Three insulated motor leads, each 2.5 mm across and 6.3 mm apart, leave an aluminium housing through a milled window, 20 × 15 mm with 4.5 mm corners. They cross it at 45°, leaning along its 15 mm length. Protect them from its edges. The wall is 5.7 mm thick at the window's middle and 6.6 mm at its ends, measured from the flat outer face. Liquid epoxy is later cast inside, up into the window, and grips the part. A gasket on the outer face leaves an opening about 22.2 mm wide there. The housing may reach 116 °C. Ten thousand a year are needed.

A soft lining that stays put by itself is the simplest guard, so this is a moulded nitrile bush. Its sleeve is 0.2 mm larger than the window on every side and holds by its own squeeze until the epoxy sets round it. At 7 mm it reaches past the thickest wall and covers the inner edge as well; a small chamfer there eases it in.

A flange 1 mm thick stops it on the outer face and covers the outer edge. It is 22 mm wide, which just fits the gasket's opening.

The way through is 18 × 13 mm. The three leads span 2 × 6.3 + 2.5 = 15.1 mm across. Along the window, a lead at 45° needs 8 + 3.5 = 11.5 mm over the bush's full height. Nitrile will harden with time at 116 °C, but by then the epoxy holds the leads.

The part in OpenSCAD (millimetres):

```openscad
// Lead bush. Keeps the phase leads off the window's edges; z = 0 lies on the housing.

$fn = 96;

WINDOW_W = 20;
WINDOW_L = 15;
WINDOW_R = 4.5;
// lines the window
BUSH_WALL = 1;
BUSH_L = 7;
BUSH_FIT = 0.2;
BUSH_CHAMFER = 0.4;

eps = 0.01;

// Hulls its children, placed at the centres of the window's corner radii.
module window_hull() {
    hull()
        for (x = [-1, 1], y = [-1, 1])
            translate([x * (WINDOW_W / 2 - WINDOW_R), y * (WINDOW_L / 2 - WINDOW_R), 0])
                children();
}

module flange() {
    window_hull()
        cylinder(r = WINDOW_R + BUSH_WALL, h = BUSH_WALL);
}

module sleeve() {
    r = WINDOW_R + BUSH_FIT;
    translate([0, 0, -BUSH_L])
        window_hull() {
            cylinder(r1 = r - BUSH_CHAMFER, r2 = r, h = BUSH_CHAMFER);
            translate([0, 0, BUSH_CHAMFER])
                cylinder(r = r, h = BUSH_L - BUSH_CHAMFER + eps);
        }
}

module bore() {
    translate([0, 0, -BUSH_L - eps])
        window_hull()
            cylinder(r = WINDOW_R - BUSH_WALL, h = BUSH_L + BUSH_WALL + 2 * eps);
}

difference() {
    union() {
        flange();
        sleeve();
    }
    bore();
}
```
